- Lid over the pivot bearing of a robot's levelling linkage; keeps grease in and dust and splashes out.
- Fixed to the linkage's flat face, round a Ø47 bore, by six M4 screws on Ø55. The hub there has a radius of 37 mm.
- The bearing's inner ring, Ø35, ends level with that face and doesn't turn with the cap.
- On the ring sits a still disc, Ø30, that stands 8 mm out from the face.
- Carries no load, but may be knocked by tools.
- Must come off so that the bearing can be inspected. 200 a year.

The cap turns while what lies under it stands still, so its inside is set by clearances. The bore is Ø36, 0.5 mm clear of the Ø35 ring all round and 3 mm clear of the disc. It is 10 mm deep, which leaves 2 mm over the disc.

Round that room lies a Ø42 dome with walls and a roof of 3 mm, stout enough for a knock. A thin pressed lid would need a tool and could be dented onto the disc.

The flange is Ø64 and 4 mm thick. It covers the Ø47 bore, stays within the hub, and gives the six M4 heads room outside the dome. It is turned from light 6061 in two chuckings, then drilled in a jig.

CAD program (FreeCAD, mm):

```python
"""Triangle cap."""

import math
import FreeCAD as App
import Part
from FreeCAD import Vector


def sin(angle):
    return math.sin(math.radians(angle))


def cos(angle):
    return math.cos(math.radians(angle))


def polar(radius, angle):
    return radius * cos(angle), radius * sin(angle)


def circle_of(d, count, first=0):
    return [polar(d / 2, first + 360 * k / count) for k in range(count)]


CLEAR = {3: 3.4, 4: 4.5, 5: 5.5, 6: 6.6, 8: 9, 10: 11, 14: 15.5}
LEAD = 0.5  # lead-in chamfer
CAP_D, CAP_THICK, CAP_DOME, CAP_BORE, CAP_BOLTS = 64, 4, (42, 13), 36, 55

CAP_PROFILE = [
    (0, CAP_DOME[1] - 3),
    (CAP_BORE / 2, CAP_DOME[1] - 3),
    (CAP_BORE / 2, LEAD),
    (CAP_BORE / 2 + LEAD, 0),
    (CAP_D / 2, 0),
    (CAP_D / 2, CAP_THICK - LEAD),
    (CAP_D / 2 - LEAD, CAP_THICK),
    (CAP_DOME[0] / 2, CAP_THICK),
    (CAP_DOME[0] / 2, CAP_DOME[1] - 1),
    (CAP_DOME[0] / 2 - 1, CAP_DOME[1]),
    (0, CAP_DOME[1]),
]

points = [Vector(r, 0, z) for r, z in CAP_PROFILE]
profile = Part.Face(Part.makePolygon(points + points[:1]))
cap = profile.revolve(Vector(0, 0, 0), Vector(0, 0, 1), 360)

CAP_HOLES = [
    Part.makeCylinder(CLEAR[4] / 2, CAP_THICK + 2, Vector(x, y, -1))
    for x, y in circle_of(CAP_BOLTS, 6, 30)
]
cap = cap.cut(CAP_HOLES)

result = cap
Part.show(result)
```
